A 3 kg humanoid hangs each leg from a yoke, which turns with the leg and lets it roll sideways. Make 300 a year, for indoor use.

Datum is the hip's centre. All horns are 22 mm across, with eight M2 threads on a 16 mm circle and an 8 mm pilot.

- Above: the turning servo's horn faces down at 31.6 mm.
- Behind: the roll servo's horn faces forward at 25.5 mm. Its four screws, above, below and beside the axis, are driven from the front with the yoke in place.
- In front: a bearing ring faces forward at 25.75 mm, with four M2 threads on the diagonals of a 16 mm circle and an 8 mm pilot.
- The thigh's cover moves under the yoke as a ball of 29.1 mm radius.
- The leg's frame has walls 16.4 mm to each side behind the hip, from 11.2 mm below centre downward; they roll 58° each way.

Loads: 2.5 N m at the roll horn, and 96 N vertically at the ring.

The room above decides the thickness. From horn face to ball there are 2.5 mm, so I use 2 mm sheet, which leaves 0.5. Nothing may stand out below it, so the eight screws into the upper horn are countersunk.

It is a U of 5052 aluminium, laser-cut, bent and anodised. The rear arm lies against the roll horn, the front arm against the ring. The ring's 96 N bends the web beside the upper horn: 96 × 14.75 mm / 16.6 mm³, about 85 MPa against a yield of 190.

Only the rear arm brings the roll torque. I widen it and its half of the web to 34 mm, where the front has 24. That lowers the web's twisting stress at stall from 78 to 55 MPa. The arm narrows to a round end of 11.5 mm radius, so it passes the frame's walls at 58° of roll.

Four 4.1 mm holes in the front arm let the driver through to the roll horn's screws.

The model, in OpenSCAD:

```openscad
// Hip yoke, drawn upside down: the origin is the hip's centre, Y points forward and Z down,
// so the web that lies below here is above in the robot.

$fn = 96;

M2_CLEAR = 2.3;
COUNTERSINK_D = 4.5;
ACCESS_D = 4.1;
HORN_PCD = 16;
PILOT_D = 8;
THICK = 2;
FORK_R = 11.5;
FORK_HALF = 12;
YOKE_REACH = 31.6;
YOKE_HALF = 17;  // at the rear arm, which brings the roll torque
ROLL_HORN = -25.5;
FRONT_ARM = 25.75;

eps = 0.01;
lap = 1;  // how far a bend runs into the flats beside it

function unit(v) = v / norm(v);

function arc(r, from, to, steps = 24) =
    [for (k = [0:steps]) let (t = from + (to - from) * k / steps) r * [cos(t), sin(t)]];

// A whole outline from its right half, listed upward.
function symmetric(corners) = concat(
    corners,
    [for (k = [len(corners) - 1:-1:0]) [-corners[k][0], corners[k][1], corners[k][2]]]
);

// The points that round a corner between its neighbours.
function turn(before, here, after, radius) =
    let (
        back = unit(before - here),
        on = unit(after - here),
        half = acos(back * on) / 2,
        centre = here + unit(back + on) * radius / sin(half),
        start = here + back * radius / tan(half) - centre,
        from = atan2(start[1], start[0]),
        sweep = sign(cross(-back, on)) * (180 - 2 * half)
    )
    [for (p = arc(radius, from, from + sweep, 8)) centre + p];

// A face from corners [x, y, radius].
module outline(corners) {
    n = len(corners);
    points = [for (c = corners) [c[0], c[1]]];
    polygon([
        for (k = [0:n - 1])
            each corners[k][2] == 0
                ? [points[k]]
                : turn(points[(k + n - 1) % n], points[k], points[(k + 1) % n], corners[k][2])
    ]);
}

// Sketches in (x, z) at that y; extrusions run toward -Y.
module side_plane(y) {
    translate([0, y, 0]) rotate([90, 0, 0]) children();
}

// Places on the horn's circle of M2 holes.
module horn_circle(count = 8, first = 45) {
    for (k = [0:count - 1])
        rotate(first + 360 * k / count) translate([HORN_PCD / 2, 0]) children();
}

// Mates with the HN07 horn: its pilot, and eight M2 on a 16 circle.
module horn_holes() {
    circle(d = PILOT_D + 0.2);
    horn_circle() circle(d = M2_CLEAR);
}

// The bend from the web up into an arm, about the X axis; way is the arm's side along Y.
module bend(half, way) {
    rotate([90, 0, way * 90])
        linear_extrude(2 * half, center = true)
            polygon(concat(
                [[-lap, -2 * THICK]],
                arc(2 * THICK, 270, 360),
                [[2 * THICK, lap], [THICK, lap]],
                arc(THICK, 360, 270),
                [[-lap, -THICK]]
            ));
}

// A U of thick sheet. Its arms carry the Y axis, their inner faces at near and far; the web lies reach below.
module fork(reach, near, far, near_half) {
    foot = 2 * THICK - reach;

    translate([0, 0, -reach])
        linear_extrude(THICK)
            outline(symmetric([
                [near_half, near + THICK, 0],
                [near_half, 0, 5],
                [FORK_HALF, FORK_HALF, 5],
                [FORK_HALF, far - THICK, 0]
            ]));

    for (arm = [[near_half, near + THICK, near, -1], [FORK_HALF, far - THICK, far + THICK, 1]]) {
        half = arm[0];
        translate([0, arm[1], foot]) bend(half, arm[3]);
        side_plane(arm[2])
            linear_extrude(THICK)
                difference() {
                    hull() {
                        circle(FORK_R);
                        translate([-half, foot]) square([2 * half, 3]);
                    }
                    horn_holes();
                }
    }
}

sink = (COUNTERSINK_D - M2_CLEAR) / 2;

difference() {
    fork(YOKE_REACH, near = ROLL_HORN + THICK, far = FRONT_ARM, near_half = YOKE_HALF);

    translate([0, 0, -YOKE_REACH - eps])
        linear_extrude(THICK + 2 * eps)
            horn_holes();

    translate([0, 0, THICK - YOKE_REACH - sink])
        horn_circle()
            cylinder(h = sink + eps, r1 = M2_CLEAR / 2, r2 = COUNTERSINK_D / 2 + eps);

    side_plane(FRONT_ARM + THICK + eps)
        linear_extrude(THICK + 2 * eps)
            horn_circle(4, 0) circle(d = ACCESS_D);
}
```
